- Two of these carry the breast plate of a 57 kg humanoid and take a fall on the chest, so that the computer behind it is never struck.
- Datum: the front face of a 3 mm tray that lies on the chest frame, at the height of the lower fixing.
- M3 threads in the frame, behind the tray, 59 mm from the chest's middle, at heights 0 and 164.5 mm.
- Computer: on the tray, 38 mm deep, up to height 101.5. Its side is 53 mm from the chest's middle; the chest's side shells begin at 66.
- Breast plate: M3 screws at heights 12.5 and 99.5, at least 5 mm ahead of the computer.
- In line with the fixings, the shell's inside is about 44 mm ahead of the tray at height 128, and only 24 mm at height 163.
- Lying on its chest, the robot puts about 140 N on each bar. A fall multiplies this.
- The bars come off whenever the tray does.
- 200 a year.

The bar bridges the tray beside the computer and touches it only where the frame lies behind. A blow on the breast plate therefore goes through two feet into the frame, not into the tray.

Between the computer's side and the shell there are 13 mm, so the bar is 10 mm wide. It gains its strength in depth: the front leg measures 18 mm. With 140 N at mid-span, 140 × 164.5 / 4 = 5.8 N m, and the plain section of 540 mm³ sees 11 MPa. The shock of a fall is to be tested.

The front face stands 45 mm ahead of the tray, 7 mm past the computer. Above the computer the leg slopes back, because the shell does.

One M3 screw holds each foot, its head 7 mm above the tray. The wells run out to the front, where a straight driver reaches them. It is milled from plate and anodised black.

The model, in build123d:

```python
"""Breast bar. Two of them carry the breast plate and take a fall on it. They bridge the tray, and clamp it only where it lies on the frame.

x runs across from the bar's middle, y backward, z up. The brief's datum, on the tray's front face at the lower fixing, is at y = -27.04, z = 136.5."""

import math
from build123d import *

def both(half):
    """The corners of a symmetric outline from those of its one half."""
    return [*half, *((-u, *rest) for u, *rest in reversed(half) if u)]


PITCH = {2: 0.4, 3: 0.5, 4: 0.7, 5: 0.8, 6: 1.0, 8: 1.25}
CLEARANCE = {2: 2.4, 3: 3.4, 4: 4.5, 5: 5.5, 6: 6.6}
COUNTERBORE = {2: 4.4, 3: 6.2, 4: 8, 5: 9.5, 6: 11}
CHEST_HALF = 24
BREAST_BAR_X, BREAST_BAR_FEET, BREAST_BAR, BREAST_BAR_REACH, BREAST_BAR_KNEE = 59, (136.5, 301), (10, 18), -72, 250  # it stands out past the computer
TRAY = 3.04
BREAST_SCREWS = both([(BREAST_BAR_X, 236), (BREAST_BAR_X, 149)])


def belt(*circles):
    """The face inside a belt laid anticlockwise round circles (u, v, r). A negative radius presses in from outside."""
    runs = []
    for (u, v, r), (u2, v2, r2) in zip(circles, [*circles[1:], circles[0]]):
        angle = math.atan2(v2 - v, u2 - u) - math.acos(max(-1, min(1, (r - r2) / math.hypot(u2 - u, v2 - v))))
        out = Vector(math.cos(angle), math.sin(angle))
        runs.append((Vector(u, v) + out * r, Vector(u2, v2) + out * r2, Vector(-out.Y, out.X)))
    edges = []
    for (start, end, way), (onward, _, _) in zip(runs, runs[1:] + runs[:1]):
        edges += [Edge.make_line(start, end)] if (end - start).length > 1e-5 else []
        edges += [Edge.make_tangent_arc(end, way, onward)] if (onward - end).length > 1e-5 else []
    return Face(Wire(edges))


def outline(corners):
    """A polygon of corners (u, v) or (u, v, radius)."""
    if sum(a[0] * b[1] - a[1] * b[0] for a, b in zip(corners, corners[1:] + corners[:1])) < 0:
        corners = corners[::-1]
    circles = []
    for before, (u, v, *radius), after in zip(corners[-1:] + corners[:-1], corners, corners[1:] + corners[:1]):
        back, onward = ((Vector(*p[:2]) - Vector(u, v)).normalized() for p in (before, after))
        r = radius[0] if radius else 0
        centre = Vector(u, v) + (back + onward) * (r / abs(back.cross(onward).Z) if r else 0)
        circles.append((centre.X, centre.Y, math.copysign(r, onward.cross(back).Z)))
    return belt(*(c for c, onward in zip(circles, circles[1:] + circles[:1]) if math.dist(c, onward) > 1e-6))


def disc(d, u=0, v=0):
    return Face(Wire.make_circle(d / 2, Plane((u, v, 0))))


def discs(d, spots):
    return Sketch([disc(d, *spot) for spot in spots])


def along(plane, sketch, start, end, mode=Mode.ADD, rims=(0, 0)):
    """Extrudes a sketch between two heights over a plane. rims rounds the edges at its start and its end."""
    solid = extrude(plane.offset(start) * sketch, abs(end - start), dir=plane.z_dir * math.copysign(1, end - start), mode=Mode.PRIVATE)
    for radius, height in zip(rims, (start, end)):
        if radius:
            solid = solid.fillet(radius, [e for e in solid.edges() if all(abs((e @ t - plane.origin).dot(plane.z_dir) - height) < 1e-4 for t in (0, 0.5, 1))])
    return solid if mode == Mode.PRIVATE else add(solid, mode=mode)


def along_x(sketch, start, end, mode=Mode.ADD, rims=(0, 0)):
    return along(Plane.YZ, sketch, start, end, mode, rims)


def tapped(plane, size, spots, depth, blind=True):
    along(plane, discs(size, spots), 0, -depth, Mode.SUBTRACT)
    if blind:
        along(plane, discs(size - PITCH[size], spots), -depth, -depth - 2.5 * PITCH[size], Mode.SUBTRACT)


def screw_holes(plane, size, spots, grip, room=0):
    """Clearance holes over the face that is screwed down, counterbored from grip up to room."""
    along(plane, discs(CLEARANCE[size], spots), 0, grip, Mode.SUBTRACT)
    if room:
        along(plane, discs(COUNTERBORE[size], spots), grip, room, Mode.SUBTRACT)


def front(y):
    """The plane at y that looks forward, with x and z as its coordinates."""
    return Plane.XZ.offset(-y)


(low, high), half, foot, inside = BREAST_BAR_FEET, BREAST_BAR[0] / 2, -CHEST_HALF - TRAY, BREAST_BAR_REACH + BREAST_BAR[1]
with BuildPart() as bar:
    along_x(outline([(foot, low - half), (BREAST_BAR_REACH, low - half, 8), (BREAST_BAR_REACH, BREAST_BAR_KNEE, 30), (foot - 13, high + half, 3), (foot, high + half),
                     (foot, high - half), (inside, BREAST_BAR_KNEE - 5, 30), (inside, low + half, 12), (foot, low + half)]), -half, half)
    screw_holes(front(foot), 3, [(0, z) for z in BREAST_BAR_FEET], 7, foot - BREAST_BAR_REACH)
    tapped(front(BREAST_BAR_REACH), 3, [(0, z) for x, z in BREAST_SCREWS if x > 0], 6)

result = bar.part
```
